The swaying tail of our dinosaur is made to curl by a tie rod whose front end must be held by the fixed frame. Design that fixed point; 12 a year.

Datum is the tail's upright sway axis, x to the rear, y to the right, and the underside of the frame's 20 mm deck plate. The plate's rear edge is at x = 110, from y = -110 to 110; from there its side flares forward to y = 340 at x = -80. A bearing unit 175 mm square is bolted under it on the axis.

The rod's pin, 20 mm and upright, stands at x = 160, y = 80. The rod's fork is centred 10 mm below the datum face: 45 mm high, 25 mm between its plates, with a round end of 25 mm radius. The eye takes two flanged bushes, one from each side: 23 mm outside, 10 mm long under a 1.5 mm flange of 30 mm diameter. In a gale the rod pulls or pushes with 23 kN; with the tail straight it runs rearward at 12° to x, toward -y, and the tail's sway turns it by up to 13° either way.

The pull is level and just under the deck, so a flat plate welded beneath the deck takes it in its own plane. It is laser-cut from 20 mm S235, the depth that the two bushes fill, and its middle then lies at the fork's height. With the bush flanges it leaves 2 mm of play in the fork.

The fork stands 12.5 mm higher than the deck's underside. The eye therefore has to hang out past the deck's rear edge; the fork's round end clears that edge by 25 mm.

From the eye the plate widens forward to a root 140 mm across, from y = 100 to 240 at x = -60, which gives a long lap to weld. Its inner edge passes the bearing unit with about 8 mm to spare.

The eye has a 36 mm radius round a reamed 23 mm bore. In front of it the plate narrows to 54 mm, with the pull 27 mm off its middle when the tail is straight: about 85 MPa. With the tail swayed fully to the right the pull runs nearly along x, 40 mm off: about 114 MPa, half of the steel's yield.

The model, in build123d:

```python
"""Rod anchor. It laps under the tail's deck plate, beside the bearing; its origin lies on the sway's axis, 20 mm below the deck plate's underside."""

from collections import namedtuple
from build123d import *

Hinge = namedtuple("Hinge", "x z rod_z anchor lever")  # a tail hinge; its tie rod lies so far above it, from an anchor (x, y) two lengths ahead to a lever at this y
SWAY_X = 3620
HINGES = (Hinge(5400, 3020, -130, (SWAY_X + 160, 80), -260), Hinge(7100, 3020, 195, (5400, -110), 160))
KNUCKLE_R = 36
KNUCKLE_T = 20
ROD_ANCHOR = [(-60, 100), (95, 95), (-60, 240)]
Bush = namedtuple("Bush", "bore outside length flange_d flange_t")
TAIL_BUSH = Bush(20, 23, 11.5, 30, 1.5)
X = Vector(1, 0, 0)


def holes(places, d):
    """Round holes in the sketch at hand."""
    with Locations(*places):
        Circle(d / 2, mode=Mode.SUBTRACT)


tip = Vector(HINGES[0].anchor[0] - SWAY_X, HINGES[0].anchor[1])
with BuildPart() as plate:
    with BuildSketch():
        Polygon(*ROD_ANCHOR[:2], *(tuple(tip + X.rotate(Axis.Z, angle) * KNUCKLE_R)[:2] for angle in (225, 60)), ROD_ANCHOR[2], align=None)
        with Locations(tip):
            Circle(KNUCKLE_R)
        holes([tip], TAIL_BUSH.outside)
    extrude(amount=KNUCKLE_T)

result = plate.part
```
